Two gripper fingers need a rail that carries them without play. Heights are from the rail's back, which lies on an aluminium housing; sideways sizes are from its centre.

- Housing: face 42 along the travel and 27.6 across; M2.5 threads at ±18.2 along the travel and ±10.2 across; two 3 mm pins, 2.5 proud, at 0 and ±10.2.
- Fingers: feet 10 wide and 18.6 long, from height 5.5 upward, centred 13 out and moving ±2.65.
- Balls: 2.5 mm, loose, in rows of six at height 7.35 and ±5.55 across, fed in from the ends and kept in by a plate on each end of every foot.
- Drive: a lever with a 4.46 mm ball tip reaches each foot from behind and moves with it.

Each finger grips with up to 92 N, 20.8 mm ahead of the lever's push. At rest it bears 147 N along its length and 2.65 N m about its travel. Indoor use, greased. 6,000 a year.

Small balls carry the load, so the rail must be hard: the worst grip puts 92 x 20.8 x 6.25 / 219 = 55 N up or down on the end ball of a row of six. The ball bears at 45°, so each loaded contact takes 55 / cos 45° = 78 N. I mill it from 420 flat bar, harden it, then grind the base, pin holes and raceways.

It is 50 mm long because an open foot ends 13 + 2.65 + 9.3 = 24.95 mm from the centre. The channel is 12.2 mm wide, 1.1 clear on each side of the foot, and its floor lies 0.7 mm below it.

Each raceway is a gothic arch of 1.3 mm radius that touches the ball at 45°, so one row resists force both up and down. A relief in its root holds grease, and funnels at the ends lead the balls in.

The lever windows are 11 x 6.5 mm. The tip sweeps 2.65 + 2.23 = 4.9 mm from their middle, which leaves 0.6. Screw heads are sunk into 2.8 mm counterbores.

CAD program (build123d, mm):

```python
"""Guide. x is the height from its back face, which lies on the housing; y runs along the travel, z across."""

from math import radians, tan
from build123d import *

DRILL_POINT = 118
MOUTH, EDGE = 0.2, 0.3  # chamfers at tapped holes; at fits and broken edges
BODY_T = 27.6
PIVOT_Y = 13
DOWEL_D = 3
DOWEL_IN_GUIDE = 3
RUN = 0.03
GUIDE_H, GUIDE_L, GUIDE_R = 9.5, 50, 0.6
CHANNEL_W, CHANNEL_FLOOR, CHANNEL_R = 12.2, 4.8, 0.5
WINDOW_L, WINDOW_W = 11, 6.5
DATUM_X, DATUM_D, DATUM_DEPTH = 5, 2.5, 0.35  # round groove that marks the datum side
SCREW_Y = 18.2
SCREW_Z = 10.2
COUNTERBORE_D = 5
SCREW_HOLE_D = 2.9
COUNTERBORE_DEPTH = 2.8
BALL_D, RACE_X, RACE_Z = 2.5, 7.35, 5.55
RACE_R, CONTACT_ANGLE = 1.3, 45  # gothic arch of 0.52 ball diameters; the 92 N grip loads it to about 2100 MPa
RELIEF_D, RELIEF_AT = 1, 1  # in the arch's root, from the ball's centre: holds grease, and clears the wheel's tip
FUNNEL_L, FUNNEL_ANGLE = 0.6, 20  # leads the balls into each end of a raceway
SCREWS = [(y * SCREW_Y, z * SCREW_Z) for y in (-1, 1) for z in (-1, 1)]
DOWELS = [(0, z * SCREW_Z) for z in (1, -1)]
BASE = (Align.CENTER, Align.CENTER, Align.MIN)


def point_length(d):
    return d / 2 / tan(radians(DRILL_POINT / 2))


def facing(at, way):
    """A plane at a hole's mouth, with its normal along way: into the work, but out of it for the counterbored holes."""
    return Plane(origin=at, z_dir=way)


def hole_shape(d, depth, mouth_d=None, core_d=None, core_depth=None):
    """What a drill leaves, along z: a chamfered mouth, the hole, a narrower core past a thread, and the drill's point."""
    r, mouth_r = d / 2, (mouth_d or d + 2 * MOUTH) / 2
    core = [(core_d / 2, depth), (core_d / 2, core_depth)] if core_d else []
    tip = (core_depth or depth) + point_length(core_d or d)
    with BuildPart(mode=Mode.PRIVATE) as hole:
        with BuildSketch(Plane.XZ):
            Polygon((0, 0), (mouth_r, 0), (r, mouth_r - r), (r, depth), *core, (0, tip), align=None)
        revolve(axis=Axis.Z)
    return hole.part


def flank_centre(side):
    """Of the arc on one side of a raceway whose root points along x, from the ball's centre."""
    return Vector(BALL_D / 2 - RACE_R, 0).rotate(Axis.Z, side * CONTACT_ANGLE)


def raceway(way):
    """A gothic arch about a ball's centre, with its root toward the angle way; both arcs touch the ball."""
    with BuildSketch(mode=Mode.PRIVATE) as arch:
        for side, mode in ((1, Mode.ADD), (-1, Mode.INTERSECT)):
            with Locations(flank_centre(side)):
                Circle(RACE_R, mode=mode)
        with Locations((RELIEF_AT, 0)):
            Circle(RELIEF_D / 2)
    return arch.sketch.rotate(Axis.Z, way)


def funnels(x, length):
    """The cones at both ends of two raceways that run along y, at x."""
    wide, narrow = (BALL_D / 2 + k * FUNNEL_L * tan(radians(FUNNEL_ANGLE)) for k in (1, -1))
    with BuildPart(mode=Mode.PRIVATE) as cones:
        with Locations(*[facing((x, s * length / 2, z), (0, -s, 0)) for s in (1, -1) for z in (RACE_Z, -RACE_Z)]):
            Cone(wide, narrow, 2 * FUNNEL_L, align=BASE)
    return cones.part


with BuildPart() as guide:
    with BuildSketch(Plane.YZ):
        RectangleRounded(GUIDE_L, BODY_T, GUIDE_R)
    extrude(amount=GUIDE_H)
    chamfer(guide.edges().filter_by(Plane.YZ), EDGE)
    # Channel with its two raceways, and the datum groove
    with BuildSketch(Plane.XZ):
        with Locations((CHANNEL_FLOOR, 0)):
            RectangleRounded(GUIDE_H, CHANNEL_W, CHANNEL_R, align=(Align.MIN, Align.CENTER))
        with Locations((GUIDE_H, 0)):
            Trapezoid(CHANNEL_W + 2 * EDGE, EDGE, 45, rotation=90, align=(Align.CENTER, Align.MIN))
        for z in (1, -1):
            with Locations((RACE_X, z * RACE_Z)):
                add(raceway(90 * z))
        with Locations((DATUM_X, DATUM_DEPTH - (BODY_T + DATUM_D) / 2)):
            Circle(DATUM_D / 2)
    extrude(amount=GUIDE_L / 2, both=True, mode=Mode.SUBTRACT)
    add(funnels(RACE_X, GUIDE_L), mode=Mode.SUBTRACT)
    # Windows for the levers
    with BuildSketch(Plane.YZ):
        with GridLocations(2 * PIVOT_Y, 0, 2, 1):
            SlotOverall(WINDOW_L, WINDOW_W)
    extrude(amount=CHANNEL_FLOOR, mode=Mode.SUBTRACT)
    with Locations(*[facing((GUIDE_H, *at), (1, 0, 0)) for at in SCREWS]):
        CounterBoreHole(SCREW_HOLE_D / 2, COUNTERBORE_D / 2, COUNTERBORE_DEPTH)
    with Locations(*[facing((0, *at), (1, 0, 0)) for at in DOWELS]):
        add(hole_shape(DOWEL_D + RUN, DOWEL_IN_GUIDE, DOWEL_D + 2 * EDGE), mode=Mode.SUBTRACT)

result = guide.part
```
